This conductor takes 150 A from a battery management unit up to the two negative studs of a 48 V battery. From midway between the studs' end faces, with x to the right, y back and z up, the studs are at x ±18.5, tapped M6, and the unit's terminal is at x -84 with its face at y 26 and M6 threads at z -277.5 and -296.5. The unit's upper edge is at z -80.5 and its cover reaches back to y 21, a choke and capacitors reach y 23.5 between x -94 and -70 and z -157 and -92, earthed steel begins at y 34, both cover and steel need 5 mm of clearance, and the yearly number is 300.

Between cover and earthed steel there are 13 mm, and 5 must stay free on each side. That leaves 3 mm, so the bridge is 3 mm copper, lasered, bent and tinned. A run 20 wide carries 150 / 60 = 2.5 A/mm².

A bar 24 high joins the studs and continues left to the run. Two right-angle bends step the run back 26 mm, 7.5 above the unit's edge, so that it then lies flat on the terminal.

The run goes down at x -36, beside the choke and capacitors; over the capacitors it would have only 2.5 mm. Below them it crosses 48 mm to the left at 45 degrees. This shift is cut in the flat, so it costs no further bend. The terminal's holes are slots 7.6 long, which take up errors in the long distance from the studs.

The model, in build123d:

```python
"""Negative bridge. Joins the negative studs, steps back over the BMS and runs down to its P- terminal. Origin: between the studs."""

from build123d import *

WIDTH = 216
PANEL = 2
CLEAR = {3: 3.4, 4: 4.5, 5: 5.5, 6: 6.6, 8: 9}  # ISO 273 clearance holes
BAR_T, BAR_W, LINK_W, BAR_CORNER = 3, 20, 24, 4
PAIR_X, STUD_PITCH, STUD_Z = 50, 37, 442
STUD_TAIL = 17
TAIL_SCREW = 6
BRIDGE_Y = STUD_TAIL
BRIDGE_LEG_X, BRIDGE_STEP_Z, BRIDGE_KNEE_Z, BRIDGE_SLOT = 14, 369, 245, (7.6, CLEAR[6])  # negative bridge
BMS_T = 2
BMS_SPACER = 22
HEAT_PLATE = 2
UNDER_GAP = 2
BASE_PLATE_Y = PANEL + BMS_SPACER
BMS_Y = BASE_PLATE_Y + HEAT_PLATE + UNDER_GAP
PARTS_Y = BMS_Y + BMS_T
POWER_Z = 155
POWER_X = 34
BMS_TERMINAL = (14, 38, 10)
TERMINAL_HOLES = 19
TERMINAL_Y = PARTS_Y + BAR_T + BMS_TERMINAL[2]


def folded(plane, path, t, r=None):
    """A band t wide on the left of path, with inside radius r at each corner: the section of a bent sheet."""
    r = r or t
    points = [Vector(p) for p in path]
    ways = [(b - a).normalized() for a, b in zip(points, points[1:])]
    lefts = [Vector(-w.Y, w.X) for w in (ways[0], *ways, ways[-1])]
    others = [p + (a + b) * (t / (1 + a.dot(b))) for p, a, b in zip(points, lefts, lefts[1:])]
    with BuildSketch(plane) as section:
        Polygon(*points, *reversed(others), align=None)
        for p, q, a, b in zip(points[1:], others[1:], ways, ways[1:]):
            inside, outside = (q, p) if a.cross(b).Z > 0 else (p, q)
            fillet(section.vertices().sort_by_distance(inside)[0], r)
            fillet(section.vertices().sort_by_distance(outside)[0], r + t)
    return section.sketch


leg, foot, back = BRIDGE_LEG_X - PAIR_X, -POWER_X - PAIR_X, TERMINAL_Y - BRIDGE_Y
step, knee, terminal = BRIDGE_STEP_Z - STUD_Z, BRIDGE_KNEE_Z - STUD_Z, POWER_Z - STUD_Z
end, right = terminal - BMS_TERMINAL[1] / 2, (STUD_PITCH + LINK_W) / 2
with BuildPart() as part:
    extrude(folded(Plane.YZ, [(0, LINK_W), (0, step), (back, step), (back, end)], BAR_T), WIDTH / 2, both=True)
    with BuildSketch(Plane.XZ):
        add(folded(Plane.XY, [(leg - BAR_W / 2, 0), (leg - BAR_W / 2, knee), (foot - BAR_W / 2, knee - leg + foot), (foot - BAR_W / 2, end)], BAR_W, BAR_CORNER))
        with Locations((right, 0)):
            RectangleRounded(right - leg + BAR_W / 2, LINK_W, BAR_CORNER, align=(Align.MAX, Align.CENTER))
        with GridLocations(STUD_PITCH, 0, 2, 1):
            Circle(CLEAR[TAIL_SCREW] / 2, mode=Mode.SUBTRACT)
        with Locations((foot, terminal)), GridLocations(0, TERMINAL_HOLES, 1, 2):
            SlotOverall(*BRIDGE_SLOT, rotation=90, mode=Mode.SUBTRACT)
    extrude(amount=2 * back, both=True, mode=Mode.INTERSECT)

result = part.part
```
